A cover hides the bolts and valve of the right-hand wheels on a rental delivery cart. Depot staff take it off to reach them.

Measured outward from the wheel's centre plane:
- rim edge at 27 mm, 152 mm across;
- rim bore 132 mm, with a groove 134 mm across from 17 to 20 mm;
- hub bolt up to 22.3 mm, valve up to 24.5 mm at 48 to 66 mm radius;
- tyre wall at 35.5 mm, which must touch a kerb before the cover does.

It must also:
- hold a 40 mm square badge, its corners rounded to 4 mm radius, 1.5 mm thick, at its centre, just below the surface;
- show a slanted four-fold pattern, handed for the right side;
- come off and go on by hand, without tools;
- stand spray and sun, painted.

200 a year.

At 200 a year, and handed, a moulding tool is hard to justify. I sinter the cover in PA12, which is tough enough for spring catches, then smooth and paint it.

The disc is 151.2 mm across and 3 mm thick. It lies on the rim's edge, so its face is at 30 mm and its raised ribs end at 30.8, well inside the tyre's wall. Bolts and valve stay behind it.

Four catches, each 12° of arc and 1.4 mm thick, reach into the rim. Their noses stand 0.7 mm over the bore and spring into the groove. They are ramped both ways, so a push seats the cover and a pull frees it. They reach in past the valve, so turn the cover until the valve lies between two catches before pushing: a catch that lands on it can break.

Four slanted openings with a low rib beside each make the pattern. In the middle a 40.4 mm square pocket, 1.8 mm deep, takes the badge 0.3 mm below the face. With 0.2 mm of play a side the pocket does not grip it, so the badge is glued to the 4 mm ledge under its edge. A 32 mm square hole behind it lets a worn badge be pushed out.

CAD program (CadQuery, mm):

```python
"""Right wheel cover."""

import cadquery as cq

RIM_R = 76
RIM_BORE_R = 66
RIM_HALF = 27
COVER_FACE, COVER_CAP, CATCH = 30, 40, (17, 20)
COVER_SLOT = ((30, 1), (63, -17), (63, -1), (30, 18))


def centred(w, h, r, start, end):
    return cq.Workplane("XY", origin=(0, 0, start)).rect(w, h).extrude(end - start).edges("|Z").fillet(r)


def make_left_wheel_cover():
    arm = RIM_BORE_R - 0.2
    thickness = COVER_FACE - RIM_HALF
    cover = (
        cq.Workplane("XY", origin=(0, 0, RIM_HALF))
        .circle(RIM_R - 0.4)
        .extrude(thickness)
        .faces(">Z")
        .edges()
        .fillet(2)
    )

    slot = (
        cq.Workplane("XY", origin=(0, 0, RIM_HALF))
        .polyline(COVER_SLOT)
        .close()
        .extrude(thickness)
        .edges("|Z and <X")
        .fillet(2)
        .edges("|Z and >X")
        .fillet(3)
    )
    rib = cq.Workplane("XY", origin=(-24, 25, COVER_FACE)).box(88, 2, 0.8, centered=False)
    catch = (
        cq.Workplane("XZ")
        .polyline([
            (arm - 1.4, RIM_HALF),
            (arm, RIM_HALF),
            (arm, CATCH[1] - 0.1),
            (arm + 0.9, CATCH[1] - 0.9),
            (arm - 0.4, CATCH[0]),
            (arm - 1.4, CATCH[0]),
        ])  # ramped both ways
        .close()
        .revolve(12, (0, 0, 0), (0, 1, 0))
        .rotate((0, 0, 0), (0, 0, 1), 39)
    )
    for a in range(0, 360, 90):
        cover = (
            cover.cut(slot.rotate((0, 0, 0), (0, 0, 1), a))
            .union(rib.rotate((0, 0, 0), (0, 0, 1), a))
            .union(catch.rotate((0, 0, 0), (0, 0, 1), a))
        )

    cover = cover.cut(centred(COVER_CAP - 8, COVER_CAP - 8, 3, RIM_HALF, COVER_FACE))
    return cover.cut(centred(COVER_CAP + 0.4, COVER_CAP + 0.4, 4, COVER_FACE - 1.8, COVER_FACE))


def make_right_wheel_cover():
    return make_left_wheel_cover().mirror("YZ")


result = make_right_wheel_cover()
```
